- Job: one of two equal lids over the filter baskets of a pool robot. Either must fit either end, turned half round.
- Datum: pool floor under the robot's middle; x toward this lid's end, y across, z up, in mm.
- Opening: reaches x 178 and y ±175.5, its end bowed out by 10 and its sides by 1, corners of radius 35; a ledge under the edge, arched along x with radius 590 from its crown at x 0, z 230.
- Hinge: Ø4 pins at x 17, z 232, in fixed lugs at y ±(142.3 to 162). It must open past 90 degrees and stop on the spine, whose top is at z 227.
- In the way when open: a Ø31 cap at y 98, up to z 239, with a strap that rises to z 248, and a switch at y 126, up to z 235, all at x 0.
- Latch: a hook 38 wide catches at x 174, z 199. A Ø16 sprung plunger at x 156 pushes up from z 210.
- Basket: a clear panel, 83.4 x 305.4 x 1.5, closes its rim, which falls outward 5.8 degrees from z 226 at x 48.5.
- Pump: throws its water up through a Ø76 outlet at x 0, y 0, and must draw through the baskets, not round their ends. There the spine's top, out to x 47, and a wall at x 137 to 139.35, as high as the basket's rim, stand under the lid.
- Trapped air would upset the robot's trim.
- Sun and chlorine; 40,000 a year.

Sun settles the material: ASA, injection moulded, with a skirt 2.2 mm thick and a gently arched top. Shut, it has a gap to the opening of 1.6 mm at the latch end and, through the skirt's draft, 1.4 mm beside the hinges. The latch end is drawn in by 0.5 mm because its lower edge swings out by 0.9 mm as the lid opens. It passes the opening's lip, 6 mm above the ledge, with 0.7 mm to spare, and so does the back of the catch. Without those 0.5 mm the edge would have only 0.2 mm, which is less than a moulding's tolerance over 160 mm.

Being symmetrical across the robot, one moulding serves both ends. That is why it has two pockets, although only one clears the cap and switch when the lid stands open.

Knuckles sit on both sides of each hinge lug, with 4.25 mm holes that turn freely on the pins. Their heels land on the spine at 98 degrees.

A frame under the roof holds the clear panel parallel to the basket's rim. Four 12 mm vents through each long side of the frame let the room above the panel flood, and the hinge notches reach up to the roof, where the air leaves. The two rooms between the frame's ends and the lid's sides have no such way out, and each would keep about 8.5 ml of air. They lie on the pump's suction side, so a hole through the roof would let it draw past the basket. Each is instead filled, from the roof down to z 229, with a solid block of ASA, glued in. The blocks are no part of the moulding, where they would sink the roof, though the model draws them as one with the lid.

The catch is a 36 mm tab with two 9 mm barbs for the hook. A hollow boss bears on the plunger. Ribs meet the show face with only 0.6 mm radii, to limit sink marks. Radii alone wouldn't do: where they meet the 2.2 mm roof, the frame, the other ribs and the boss are also only 1 to 1.3 mm thick, at most the 60% that suits such a face, save for the boss's side toward the hinge, which has 1.4 mm (63%). A frame with a lip round the panel would be 2.6 to 3 mm thick there, and would show. So the panel is welded on to the frame's end without a lip, and a jig must place it.

The model, in CadQuery:

```python
"""Lid."""

import math
import cadquery as cq

DRAFT, FINE = 1, 0.6  # usual draft; draft of ribs, bores and teeth
COVE = 1.2
ROOT = 0.8
SHOW_ROOT = 0.6  # at ribs behind a face that is seen, which would sink over a larger one
DOWN = (0, 0, -1)
UP = (0, 0, 1)
ARCH = 590  # radius of the arched top edge
LEDGE_Z = 230
MOUTH = (178, 175.5, 10, 1, 35)  # the opening that the lids lie in
LEDGE = 5  # width of the ledge under the lids
WEIR_X = (137, 139.35)
SPINE_Z = 227
OUTLET_D = 76
HINGE_X, HINGE_Z, HINGE_D, HINGE_PIN = 17, 232, 9, 4
LUG_Y, KNUCKLE = (142.3, 162), 6.5
LID_TOP, LID_ARCH, LID_EDGE, LID_SKIRT, LID_GAP = 244, 510, 22, 2.2, 1
LID_SWING = 0.5  # the latch end is drawn in by this, since its lower edge swings out as the lid opens
LID_STOP = 98
HEEL = 10.4
LID_SLIT, CHEEK_X, CHEEK_Y = 0.3, 44.3, 146.3  # suction draws the lid down over this slit
LID_RIBS = (1.4, 1.75)  # thickness at z 245 of ribs toward the hinge and toward the latch: their draft leaves 1.3 at the roof
POCKET_X, POCKET_Y = 37, (80, 135)
PANEL_X, PANEL_Y, PANEL_THICK, PANEL_CORNER = (50.3, 133.7), 152.7, 1.5, 4.5
LID_VENTS, VENT_WIDE = (-120, -55, 55, 120), 12  # water fills the room over the panel, and the air leaves under the roof by the hinges
TAB_X, TAB_WIDE, TAB_Z, BARB_WIDE = 174.4, 36, 196, 9
RIM_X = (48.5, 142)
RIM_TOP = 226
RIM_FALL = 5.8
PLUNGER_X = 156
PLUNGER_TOP = 216
LID_POP = 6


def slope(angle):
    return math.tan(math.radians(angle))


def sag(x, radius=ARCH):
    return radius - math.sqrt(radius**2 - x**2)


def peg(at, d, length, way=UP, draft=DRAFT):
    """A round boss or core pin: d across at its root, narrowing along way."""
    cone = cq.Solid.makeCone(d / 2, d / 2 - length * slope(draft), length, cq.Vector(*at), cq.Vector(*way))
    return cq.Workplane(obj=cone)


def hole(at, d, length):
    """A cylinder that runs from at toward +y."""
    return cq.Workplane("XZ", origin=at).circle(d / 2).extrude(-length)


def brick(x0, x1, y0, y1, z0, z1):
    return cq.Workplane().box(x1 - x0, y1 - y0, z1 - z0, centered=False).translate((x0, y0, z0))


def outline(z, x0, x1, y0, y1, r=0):
    corners = [cq.Vector(x0, y0, z), cq.Vector(x1, y0, z), cq.Vector(x1, y1, z), cq.Vector(x0, y1, z)]
    wire = cq.Wire.makePolygon(corners, close=True)
    return wire.fillet2D(r, wire.Vertices()) if r else wire


def stack(*rows):
    """Straight walls through rounded rectangles (z, x0, x1, y0, y1, r)."""
    return cq.Workplane(obj=cq.Solid.makeLoft([outline(*row) for row in rows], True))


def pad(x0, x1, y0, y1, z0, z1, r=0, draft=DRAFT):
    """A rib, block or pocket with its root at z0, narrowing toward z1."""
    t = abs(z1 - z0) * slope(draft)
    return stack((z0, x0, x1, y0, y1, r), (z1, x0 + t, x1 - t, y0 + t, y1 - t, r and max(r - t, 0.3)))


def across(points, y0, y1):
    """A section of (x, z) points, drawn straight from y0 to y1."""
    return cq.Workplane("XZ", origin=(0, y0, 0)).polyline(points).close().extrude(y0 - y1)


def roof_notches(part):
    """The sharp edges at the underside of the roof, each with the normals of its two faces."""
    found = []
    for edge in part.edges().vals():
        at = edge.positionAt(0.5)
        if abs(at.z - (LID_TOP - LID_SKIRT - sag(at.x, LID_ARCH))) < 0.01:
            normals = [face.normalAt(at) for face in edge.ancestors(part.val(), "Face")]
            if normals[0].cross(normals[-1]).Length > 0.5:
                found.append((edge, normals[0], normals[-1]))
    return found


def coves(part, radius, least, over=0):
    """Strips that round the straight inside edges longer than least, and run over their ends by over."""
    strips = []
    for edge, a, b in roof_notches(part):
        if edge.Length() < least:
            continue
        way = (edge.endPoint() - edge.startPoint()).normalized()
        start = edge.startPoint() - way * over
        centre, back = start + (a + b) * (radius / (1 + a.dot(b))), start - (a + b) * 0.4
        arc = cq.Edge.makeThreePointArc(
            centre - a * (radius + 0.06), centre - (a + b).normalized() * radius, centre - b * (radius + 0.06)
        )
        section = cq.Wire.assembleEdges(
            [arc, cq.Edge.makeLine(arc.endPoint(), back), cq.Edge.makeLine(back, arc.startPoint())]
        )
        strips.append(cq.Solid.extrudeLinear(cq.Face.makeFromWires(section), way * (edge.Length() + 2 * over)))
    return cq.Workplane().newObject(strips)


def twins(shape):
    """The shape, and its like on the other side of the plane y = 0."""
    return shape.union(shape.mirror("XZ"))


def under(z, radius=ARCH):
    """All that lies below an arch whose crown is at z."""
    end = z - sag(280, radius)
    return (
        cq.Workplane("XZ", origin=(0, 300, 0))
        .moveTo(-280, end)
        .threePointArc((0, z), (280, end))
        .lineTo(280, -100)
        .lineTo(-280, -100)
        .close()
        .extrude(600)
    )


def bowed(a, b, bow_x, bow_y, r):
    """A rectangle with bowed sides and round corners."""
    big_x, big_y = b * b / (2 * bow_x), a * a / (2 * bow_y)
    end, side = cq.Vector(a - big_x, 0), cq.Vector(0, b - big_y)
    span = side - end
    along = ((big_x - r) ** 2 - (big_y - r) ** 2 + span.Length**2) / (2 * span.Length)
    corner = end + span.normalized() * along + cq.Vector(-span.y, span.x).normalized() * math.sqrt((big_x - r) ** 2 - along**2)
    t0, t1 = (math.atan2((corner - c).y, (corner - c).x) for c in (end, side))
    arcs = [
        (end, big_x, -t0, t0),
        (corner, r, t0, t1),
        (side, big_y, t1, math.pi - t1),
        (cq.Vector(-corner.x, corner.y), r, math.pi - t1, math.pi - t0),
    ]
    edges = []
    for turn in (1, -1):
        for centre, radius, start, stop in arcs:
            spots = [
                (centre + cq.Vector(math.cos(t), math.sin(t)) * radius) * turn
                for t in (start, (start + stop) / 2, stop)
            ]
            edges.append(cq.Edge.makeThreePointArc(*spots))
    return cq.Wire.assembleEdges(edges)


def inset(ring, by):
    """The opening's outline, as bowed() takes it, drawn in all round."""
    return (ring[0] - by, ring[1] - by, ring[2], ring[3], ring[4] - by)


def below_rim(lift=0):
    """All that lies below the sloping top of the right basket's rim."""
    return (
        brick(-100, 200, -250, 250, -300, 0)
        .rotate((0, 0, 0), (0, 1, 0), RIM_FALL)
        .translate((RIM_X[0], 0, RIM_TOP + lift))
    )


def lid_body(by):
    """The right lid as it lies shut, solid and drawn in by a wall."""
    plan = (
        cq.Sketch()
        .face(bowed(*inset((MOUTH[0] - LID_SWING, *MOUTH[1:]), LID_GAP + by)))
        .push([(LID_EDGE - 0.3 + by + 100, 0)])
        .rect(200, 400, mode="i")
        .reset()
        .circle(OUTLET_D / 2 + 1 + by, mode="s")
        .clean()
        .vertices("<X")
        .fillet(4.5 - by)
        .reset()
    )
    body = (
        cq.Workplane(origin=(0, 0, 195))
        .placeSketch(plan)
        .extrude(55, taper=FINE)
        .intersect(under(LID_TOP - by, LID_ARCH))
    )
    if by in (0, LID_SKIRT):
        body = body.faces(">Z").edges().fillet(COVE if by else 3)
    return body


def lid_pockets(by):
    """Hollows that clear the cap, its strap and the switch when the lid stands open."""
    pocket = pad(0, POCKET_X + by, POCKET_Y[0] - by, POCKET_Y[1] + by, 250, 220, 6 + by).cut(under(LEDGE_Z + 2.4 - 0.9 * by))
    return twins(pocket if by else pocket.faces("<Z").edges().fillet(ROOT))


def knuckle(y0, y1):
    """Round the hinge pin, with a heel that lands on the spine when the lid is wide open."""
    c, s, drop = math.cos(math.radians(LID_STOP)), math.sin(math.radians(LID_STOP)), SPINE_Z - HINGE_Z
    heel = [(x * c + drop * s, drop * c - x * s) for x in (0, -HEEL)]
    corners = [(-HINGE_D / 2, 0), *heel, (6.7, HEEL + 0.5), (6.7, -2.5), (0, -2.5)]
    block = across([(HINGE_X + x, HINGE_Z + z) for x, z in corners], y0, y1).union(hole((HINGE_X, y0, HINGE_Z), HINGE_D, y1 - y0))
    return block.intersect(
        stack(
            (HINGE_Z - 6, 0, 30, y0 + 0.1, y1 - 0.1),
            (HINGE_Z, 0, 30, y0 + 0.02, y1 - 0.02),
            (HINGE_Z + 12, 0, 30, y0 + 0.16, y1 - 0.16),
        )
    )


def lid_cheeks():
    """Ribs that carry the frame on to the lid's sides, so that the pump draws through the baskets and not round their ends."""
    rib = lambda x, y: pad(*x, *y, 245, 210, 0, FINE)
    (near, far), weir = LID_RIBS, WEIR_X[0] + 0.3
    inner = rib((CHEEK_X, CHEEK_X + near), (CHEEK_Y, 180)).union(rib((CHEEK_X + 0.3, PANEL_X[0] + 1.4), (CHEEK_Y, CHEEK_Y + near)))
    outer = rib((weir, weir + far), (CHEEK_Y, 180)).union(rib((PANEL_X[1] - 1.4, weir + far - 0.3), (CHEEK_Y, CHEEK_Y + far)))
    inner = inner.cut(brick(0, 60, 0, 200, 200, SPINE_Z + LID_SLIT)).cut(brick(0, 60, MOUTH[1] - LEDGE - 0.7, 200, 200, LEDGE_Z - 1))
    outer = outer.cut(below_rim(LID_SLIT))
    body = lid_body(LID_SKIRT / 2)
    return twins(inner.intersect(body).union(outer.intersect(body)))


def lid_blocks():
    """Solid blocks of ASA, glued in beyond the frame's ends, where air would stay. They are no part of the moulding."""
    room = brick(CHEEK_X + 0.7, 120, CHEEK_Y + 0.7, 180, LEDGE_Z - 1, 245)
    within = pad(PANEL_X[0] + 1.2, 150, 0, PANEL_Y - 1.2, 200, 250, 3.3, 0)  # as far as the middle of the frame's wall
    return twins(room.cut(within).intersect(lid_body(LID_SKIRT / 2)))


def hinge_notches():
    """They clear the lugs, and reach up to the roof, where the air gathers."""
    return twins(pad(10, LID_EDGE + 4, LUG_Y[0] - 0.4, LUG_Y[1] + 0.4, 225, LID_TOP - LID_SKIRT - sag(LID_EDGE + 4, LID_ARCH) - 0.1))


def hinge_holes(d, x=HINGE_X):
    return twins(hole((x, LUG_Y[0] - KNUCKLE - 1, HINGE_Z), d, 100))


def panel_blank(play):
    return pad(PANEL_X[0] - play, PANEL_X[1] + play, -PANEL_Y - play, PANEL_Y + play, 200, 240, PANEL_CORNER, 0)


lid = (
    lid_body(0)
    .cut(under(LEDGE_Z + 0.2))
    .cut(lid_body(LID_SKIRT))
    .union(lid_pockets(2).intersect(lid_body(LID_SKIRT / 2)))
    .cut(lid_pockets(0))
)

# frame of the inner panel
x0, x1, y = PANEL_X[0] + 0.5, PANEL_X[1] - 0.5, PANEL_Y - 0.5  # the panel is welded on to the frame's end
near, far = LID_RIBS
frame = (
    pad(x0, x1, -y, y, 245, 210, 4, FINE)
    .cut(pad(x0 + near, x1 - far, near - y, y - near, 245, 210, 2.6, -FINE))
    .intersect(under(LID_TOP - 1, LID_ARCH))
    .cut(below_rim(LID_SLIT))
)
for v in LID_VENTS:
    frame = frame.cut(pad(x0 - 2, x1 + 2, v - VENT_WIDE / 2, v + VENT_WIDE / 2, 210, 245, 0, FINE))
lid = lid.union(frame)

# bears on the plunger
seat = PLUNGER_TOP - LID_POP
lid = lid.union(peg((PLUNGER_X, 0, 221), 14.1, 221 - seat, DOWN).intersect(under(LID_TOP - 1, LID_ARCH)))
lid = lid.cut(peg((PLUNGER_X, 0, seat), 11.6, 12).intersect(under(LID_TOP - LID_SKIRT, LID_ARCH)))

lid = lid.newObject([edge for edge, *_ in roof_notches(lid)]).fillet(SHOW_ROOT)
lid = lid.union(lid_cheeks())
lid = lid.union(coves(lid, SHOW_ROOT, 15, SHOW_ROOT))
lid = lid.union(lid_blocks())
lid = lid.cut(panel_blank(0.15).intersect(below_rim(LID_SLIT + PANEL_THICK)))

# catch
back = [(TAB_X + 0.1, TAB_Z), (TAB_X + 0.5, TAB_Z), (TAB_X + 1.2, TAB_Z + 3.5), (TAB_X + 1.75, 205), (TAB_X + 0.9, 211.6), (TAB_X - 0.2, 211.6)]
barb = [(TAB_X, TAB_Z + 3), (TAB_X - 2, TAB_Z + 3), (TAB_X - 2, TAB_Z + 2.4), (TAB_X + 0.1, TAB_Z), (TAB_X + 0.6, TAB_Z + 1)]
lid = lid.union(across(back, -TAB_WIDE / 2, TAB_WIDE / 2))
lid = lid.union(twins(across(barb, TAB_WIDE / 2 - BARB_WIDE, TAB_WIDE / 2)))

lid = lid.cut(hinge_notches())
lid = lid.union(twins(knuckle(LUG_Y[0] - 0.3 - KNUCKLE, LUG_Y[0] - 0.3)))
lid = lid.union(twins(knuckle(LUG_Y[1] + 0.3, LUG_Y[1] + 0.3 + KNUCKLE)))
lid = lid.cut(hinge_holes(HINGE_PIN + 0.25))

result = lid
```
